Round housing wall for a motorised leg joint, worn beside hip and knee. Datum: the joint axis at the output face; z points away from the leg, x along the thigh.

- Drive inside: four ears with M3 threads at radius 53.5 mm, at 45° and every 90°, top faces at z = 20; above them a board, 114 mm across, notched 11 mm wide to radius 48 mm over each ear.
- Cap: 130 mm across, seated at z = 55. Its lip is 125.4 mm across and reaches to z = 52, with a 4.6 mm slot opposite the thigh. Four sprung hooks at 45° and every 90° have noses 125.4 mm across, with 45° upper flanks starting at z = 40.3.
- Thigh cover: starts at x = 71.3, 55 mm wide, z = 8.5 to 51, outer corners of 10 mm radius.
- A stop ring, 118 mm across, ends at z = 4.
- Wires pass into the thigh over a spar, 45 mm wide, z = 11 to 28 at most, which is in place before the wall goes on from outside. A separate cover, 50.4 mm wide, closes the leg side under the spar.
- Knocks and disinfectant wipes; 200 a year.

The wall needs inward tabs, a catch for the cap and a side outlet. In a mould the outlet would draw toward the leg, but tabs and catch are undercuts and would call for a collapsing core, which 200 a year will not repay. Sintered PA12 takes them as drawn, and paint gives a surface that can be wiped.

The shell is a 2 mm wall, 130 mm across and open at both ends. It tapers to 120 mm at z = 5, clear of the stop ring. Four tabs, 9 mm wide and 3 mm thick, pass the board's notches and rest on the ears.

Inside runs a bead 1.2 mm high. Its lower flank slopes at 45° and overlaps the hooks' flanks by 0.2 mm, so the hooks stay bent and pull the cap down. A 4 mm key enters the cap's slot and stops it turning.

A hollow neck with the thigh cover's outline runs to x = 71, leaving a 0.3 mm seam. A 3.8 mm fillet blends it into the drum. Neck and drum are open toward the leg there, 51 mm wide, so that the shell passes over the spar.

CAD program (CadQuery, mm):

```python
"""Drum shell."""

import cadquery as cq

CLEAR = {3: 3.4, 4: 4.5, 5: 5.5}  # ISO 273 medium
HOUSING_STEP_Z = 20
EAR_R = 53.5
SHELL_TURN = 45  # angle of the first of four shell screws
WALL, SEAM = 2, 0.3
DRUM_D = 130
DRUM_BACK, DRUM_BACK_D, DRUM_TAPER_Z = 5, 120, 15
CAP_Z, CAP_LIP = 55, 3
BEAD_Z = 41
BEAD_H = 1.2
CAP_KEY_W = 4
TAB_W, TAB_T = 9, 3
NECK_END, NECK_BLEND = 71, 3.8
LINK_W, LINK_BACK, LINK_FACE, LINK_R = 55, 8.5, 51, 10


def link_section(grow=0.0, back=LINK_BACK):
    """Across the thigh cover, grown at the sides and the face, but not at the back."""
    half, face, radius = LINK_W / 2 + grow, LINK_FACE + grow, LINK_R + grow
    return (
        cq.Sketch()
        .polygon([(-half, back), (half, back), (half, face), (-half, face), (-half, back)])
        .vertices(">Y")
        .fillet(radius)
    )


r, inner, back = DRUM_D / 2, DRUM_D / 2 - WALL, DRUM_BACK_D / 2

neck = cq.Workplane("YZ").placeSketch(link_section(back=0)).extrude(NECK_END)
shell = (
    cq.Workplane("XY")
    .circle(r)
    .extrude(CAP_Z)
    .rotate((0, 0, 0), (0, 0, 1), 180)
    .union(neck)
    .edges()
    .filter(lambda e: e.BoundingBox().xmin > r / 2 and e.BoundingBox().xmax < r + 1)
    .fillet(NECK_BLEND)
)

# the back tapers toward the leg
taper = (
    cq.Workplane("XZ")
    .polyline([
        (0, 0),
        (-NECK_END - LINK_R, 0),
        (-NECK_END - LINK_R, DRUM_TAPER_Z),
        (-r - 1, DRUM_TAPER_Z),
        (-back, DRUM_BACK),
        (0, DRUM_BACK),
    ])
    .close()
    .revolve(360, (0, 0, 0), (0, 1, 0))
    .cut(cq.Workplane("YZ").placeSketch(link_section(NECK_BLEND)).extrude(NECK_END + 1))
)
shell = shell.cut(taper)

bead = [(inner, BEAD_Z - BEAD_H), (inner - BEAD_H, BEAD_Z), (inner - BEAD_H, BEAD_Z + 1), (inner, BEAD_Z + 4)]
cavity = (
    cq.Sketch()
    .polygon([
        (0, DRUM_BACK),
        (back - WALL, DRUM_BACK),
        (inner, DRUM_TAPER_Z),
        *bead,
        (inner, CAP_Z),
        (0, CAP_Z),
        (0, DRUM_BACK),
    ])
    .vertices(cq.selectors.NearestToPointSelector((inner, DRUM_TAPER_Z, 0)))
    .fillet(8)
)
shell = shell.cut(cq.Workplane("XZ").placeSketch(cavity).revolve(360, (0, 0, 0), (0, 1, 0)))
shell = shell.cut(cq.Workplane("YZ").placeSketch(link_section(-WALL, 0)).extrude(NECK_END))

tabs = (
    cq.Workplane("XY", origin=(0, 0, HOUSING_STEP_Z))
    .polarArray(r, SHELL_TURN, 360, 4)
    .slot2D(2 * (r - EAR_R) + TAB_W, TAB_W)
    .extrude(TAB_T)
    .intersect(cq.Workplane("XY").circle(r - WALL / 2).extrude(CAP_Z))
    .polarArray(EAR_R, SHELL_TURN, 360, 4)
    .circle(CLEAR[3] / 2)
    .cutBlind(TAB_T)
)
shell = shell.union(tabs)

# a key, so that the cap can't turn
key = (
    cq.Workplane("XY", origin=(-inner, 0, CAP_Z - SEAM))
    .rect(WALL + 1, CAP_KEY_W)
    .extrude(-2 * CAP_LIP)
)
result = shell.union(key)
```
